Half the rotors of a small folding drone turn anticlockwise seen from above, and each has two of these blades, which swing freely on upright pivots and are flung straight by the spin. Heights being taken from the top of the motor pod, the pivot is a 3.0 mm post 7.2 mm from the rotor's axis, between a hub plate at 3.9 mm and a cap at 6.9 mm; the blade must swing at least 97° one way and 83° the other to lie along the arm, and must stay above the pod and under an arm that folds over it at 9.9 mm. Each lifts 0.45 N at 8000 rpm, the next rotor's axis is 161 mm away, and 400,000 a year go into new aircraft, which beginners will crash.

Beginners will hit things, so the blade is moulded in nylon, which bends before it breaks.

- It reaches 59.5 mm from its pivot, so the rotor is 133 mm across and leaves 28 mm to a like neighbour. A large slow disc needs less power for the same lift.
- The chord is widest about 16 mm out. The pitch falls from about 19° there to about 11° near the tip, where the air comes faster.
- Thickness falls from 2.0 mm at the root to 0.7 mm at the tip, which keeps mass near the hub. At about 0.75 g, centred 32 mm from the rotor's axis, the pull is 0.00075 x 838² x 0.032 = 17 N.
- The eye is 6.4 mm across and 2.8 mm high, with 0.1 mm free above and below. Its 3.2 mm bore turns loosely on the post. The 17 N gives about 2 MPa across it.
- The trailing edge stays more than 2 mm above the pod.

CAD program (CadQuery, mm):

```python
"""Blade A."""

import cadquery as cq

GAP = 0.1  # between mouldings that nest
HUB_Z = (1.6, 3.9, 6.9, 8.4, 9.6)  # lower plate, cap, top of its bosses
BLADE_POST, BLADE_EYE, BLADE_LAND = 3.0, 6.4, 0.5
BLADE = [  # distance from the pivot, leading edge y and z, trailing edge y and z, thickness, camber
    (2, 2.1, 5.4, -2.1, 5.4, 2.0, 0), (4, 2.9, 5.7, -2.8, 5.1, 1.9, 0), (6.5, 4.6, 6.9, -4.4, 4.3, 1.6, 0.2), (10, 6.2, 7.9, -7.2, 3.3, 1.3, 0.5),
    (16, 6.6, 8.3, -10.2, 2.6, 1.1, 0.8), (24, 6.2, 8.5, -9.9, 2.9, 1.05, 0.8), (34, 5.6, 8.6, -8.3, 4.1, 0.95, 0.7), (45, 4.8, 8.6, -6.3, 5.5, 0.85, 0.5),
    (53, 4.1, 8.5, -4.8, 6.5, 0.8, 0.3), (57, 2.8, 8.2, -4.1, 6.9, 0.75, 0.2), (59.5, -0.4, 7.6, -3.6, 7.1, 0.7, 0.05)]


def blade_section(x, lead_y, lead_z, trail_y, trail_z, thickness, camber):
    middle = cq.Vector(x, (lead_y + trail_y) / 2, (lead_z + trail_z) / 2 + camber)
    lead, trail = cq.Vector(x, lead_y, lead_z), cq.Vector(x, trail_y, trail_z)
    land, half = cq.Vector(0, 0, max(BLADE_LAND, thickness - 0.8) / 2), cq.Vector(0, 0, thickness / 2)
    return cq.Wire.assembleEdges([
        cq.Edge.makeThreePointArc(lead + land, middle + half, trail + land),
        cq.Edge.makeLine(trail + land, trail - land),
        cq.Edge.makeThreePointArc(trail - land, middle - half, lead - land),
        cq.Edge.makeLine(lead - land, lead + land),
    ])


def make_blade_a():  # turns anticlockwise, seen from above
    blade = cq.Workplane(obj=cq.Solid.makeLoft([blade_section(*row) for row in BLADE]))
    eye = (
        cq.Workplane("XY", origin=(0, 0, HUB_Z[1] + GAP))
        .circle(BLADE_EYE / 2)
        .extrude(HUB_Z[2] - HUB_Z[1] - 2 * GAP)
    )
    hole = cq.Workplane("XY").circle((BLADE_POST + 0.2) / 2).extrude(HUB_Z[4])
    return blade.union(eye).cut(hole)


result = make_blade_a()
```
